In a scissor lift for roll cages, one arm of each scissor swings about a fixed point low on the chassis. This pin is that point.

- It is held by a 12 mm thick hard steel rail with a 16 mm reamed hole, on one side only.
- The arm lies inboard of the rail. It is 10 mm thick and has a composite bush of 16 mm bore, whose 1 mm flange bears on the rail.
- Worst load: 9 kN across the pin at the arm's mid-thickness, with the lift fully down.
- The arm swings 24° on each lift, without grease.
- A sheet guard moves up and down 3 mm outboard of the rail.
- The arm is slid on from inboard at assembly, must come off again for service, and should end up with 0.1 to 0.2 mm of end play.
- Needed: 200 a year.

The load acts 6 mm from the rail's face, so the pin bends with 9,000 × 6 = 54 N m. At 16 mm that is 135 MPa, well within 42CrMo4. The bush sees 9,000 / (16 × 10) = 56 MPa, so the journal has to be hard and smooth: turned, hardened where it runs, then ground.

The 12 mm seat is 16.03 mm in diameter and pressed into the rail from outboard. A 22 mm head seats against the rail. It is 1.5 mm thick, half the room to the guard.

The journal is 15.96 mm in diameter and 12 long: 1 for the bush flange, 10 for the arm and 1 for a shim. Then come a circlip groove, 15.2 mm in diameter and 1.1 wide, and a 2 mm tail to back it. A circlip lets the arm come off with pliers. Picking the shim's thickness sets the end play, so the groove's position needs no tight tolerance.

The part in build123d (millimetres):

```python
"""Foot pin."""

from build123d import *

PRESS, PLAY = 0.03, 0.04  # on a shaft's diameter
LEAD_IN = 0.5
PIN_D = 16
PIN_HEAD_D = 22
FLAT_HEAD = 1.5  # low, to clear the sheet guard
ARM_T = 10
BUSH_FLANGE = 1
CROSS_D = 25
SHIM_T = 1
RAIL_T = 12
CIRCLIPS = {PIN_D: (15.2, 1.1), CROSS_D: (23.9, 1.3)}
PIN_TAIL = 2


def pin_profile(head_d, head, steps):
    """Half section of a headed pin: the head lies under z = 0, then each (diameter, length) in turn; both ends are chamfered."""
    corners, z = [(0, -head), (head_d - 2 * LEAD_IN, -head), (head_d, LEAD_IN - head), (head_d, 0)], 0
    for d, length in steps:
        corners += [(d, z), (d, z + length)]
        z += length
    return corners[:-1] + [(d, z - LEAD_IN), (d - 2 * LEAD_IN, z), (0, z)]


def clipped(d, seat, *stack):
    """Steps of a scissor pin: the press seat, the journal through all that is stacked on it, the circlip's groove and the tail."""
    return [(d + PRESS, seat), (d - PLAY, sum(stack)), CIRCLIPS[d], (d - PLAY, PIN_TAIL)]


FOOT_PIN = clipped(PIN_D, RAIL_T, BUSH_FLANGE, ARM_T, SHIM_T)
profile = pin_profile(PIN_HEAD_D, FLAT_HEAD, FOOT_PIN)

with BuildPart() as body:
    with BuildSketch(Plane.XZ):
        Polygon(*[(d / 2, z) for d, z in profile], align=None)
    revolve(axis=Axis.Z)

result = body.part
```
